A robot arm's turning column is stopped at each end of its swing by a dog, which must load one of two soft pads in the fixed base. This part passes the blow on. Heights are from the groove's floor, radii from the turning axis.
- Groove: mean radius 74.5 mm, 25 wide, 26 deep. Pads 21.5 wide fill its ends; their faces are at ±38°.
- Two shoulder screws stand in the floor at ±21°, radius 74.5: 8 mm shoulders, 25 high, under 13 mm heads 5.5 high.
- The dog is 9° wide with radial flanks, spans radii 73.5 to 86, and ends 32.5 up. Its screw heads pass at 43.
- Above 33 mm, keep outside radius 71.
- The column must turn 170° each way.
- Drive torque 430 N m; a full-speed hit puts about 15 kN on a pad and crushes it 12 mm.
- 500 a year, in a greasy, closed space.

The block has to fill the arc between the pads, yet leave almost the whole circle free above. So it is a curved bar of 76° with one narrow lug. The bar is 24.5 mm wide, for 0.5 mm of play, and 24.8 thick, which leaves 0.2 under the screw heads. Two arc slots, 9 mm wide, let it follow a crushed pad by 13 mm.

The lug is 9° wide, so with the dog it blocks 18° and the column turns ±171°. Its flanks point at the axis and meet the dog's with a whole face. At 41 mm high it overlaps the dog by 8.5 and passes 2 below the dog's screws.

The lug's root decides the material. A full-speed hit is about 14 kN at the lug, 12 mm above the bar: 14,000 × 12 / 328 mm³ = 510 MPa. That asks for tempered 42CrMo4, milled from bar, tumbled and blackened.

The part in build123d (millimetres):

```python
"""J1 stop block."""

import math
from types import SimpleNamespace as Sizes
from build123d import *

X, Y, Z, ORIGIN = Vector(1, 0, 0), Vector(0, 1, 0), Vector(0, 0, 1), Vector(0, 0, 0)
J1_STOP = Sizes(radius=74.5, wide=25, deep=26, sweep=29, pad=(21.5, 26), rib=(56, 144))
J1_LUG = Sizes(near=73.5, far=86, angle=9, r=1)
J1_BLOCK = Sizes(sweep=38, t=24.8, play=0.5, high=41, slots=21, travel=10, slot=9)  # sweep, slots and travel: degrees to each side


def facing(at, way, across=None):
    return Plane(at, x_dir=across or (X if abs(way.X) < 0.9 else Y), z_dir=way)


def on(plane, points, z=0):
    return [plane.from_local_coords((u, v, z)) for u, v in points]


def polygon(points, radius=0):
    face = Face(Wire.make_polygon(points))
    return face.fillet_2d(radius, face.vertices()) if radius else face


def arc_points(radius, start, end):
    return [(X * radius).rotate(Axis.Z, a) for a in (start, (start + end) / 2, end)]


def arc_slot(radius, wide, start, end):
    """A round-ended arc about z; its angles go from x toward y."""
    far, near = arc_points(radius + wide / 2, start, end), arc_points(radius - wide / 2, start, end)
    caps = [Vector(radius, side * wide / 2).rotate(Axis.Z, a) for a, side in ((start, -1), (end, 1))]
    return Face(Wire([Edge.make_three_point_arc(*p) for p in (far, (far[2], caps[1], near[2]), near, (near[0], caps[0], far[0]))]))


CUTS = []


def machine(kind, tools, way, **sizes):
    add(tools, mode=Mode.SUBTRACT)
    CUTS.append(Sizes(kind=kind, way=way, **sizes))


def stop_groove(plane, stop, start, end, above):
    """An arc that holds a stop's pads, or guides its block."""
    tool = Location(plane.offset(above)) * Solid.extrude(arc_slot(stop.radius, stop.wide, start, end), -Z * (stop.deep + above))
    machine("groove", [tool], plane.z_dir, at=plane.origin + plane.z_dir * above, radius=stop.radius, wide=stop.wide, depth=stop.deep + above,
            through=[plane.from_local_coords(p) for p in arc_points(stop.radius, start, end)], name="groove of the stop")


def flat(points, z=0):
    return on(Plane.XY, points, z)


def symmetric(points, radius):
    """A plate's outline from its upper half."""
    return polygon(flat([*((x, -y) for x, y in points), *points[::-1]]), radius)


def stop_lug(lug):
    """Its flanks point at the joint's axis, so that it strikes with a whole face."""
    lean = math.tan(math.radians(lug.angle / 2))
    return symmetric([(x, x * lean) for x in (lug.near, lug.far)], lug.r)


half, slot = (J1_STOP.wide - J1_BLOCK.play) / 2, Sizes(radius=J1_STOP.radius, wide=J1_BLOCK.slot, deep=J1_BLOCK.t + 0.5)
far, near = (arc_points(J1_STOP.radius + side * half, -J1_BLOCK.sweep, J1_BLOCK.sweep) for side in (1, -1))
with BuildPart() as stop:
    with BuildSketch():
        with BuildLine():
            ThreePointArc(far)
            ThreePointArc(near)
            Line(far[0], near[0])
            Line(far[2], near[2])
        make_face()
    extrude(amount=J1_BLOCK.t, dir=Z)
    fillet(stop.edges().filter_by(Axis.Z), J1_LUG.r)
    extrude(stop_lug(J1_LUG), J1_BLOCK.high, dir=Z)
    for middle in (-J1_BLOCK.slots, J1_BLOCK.slots):
        stop_groove(facing(ORIGIN, -Z), slot, middle - J1_BLOCK.travel, middle + J1_BLOCK.travel, 0)

result = stop.part
```
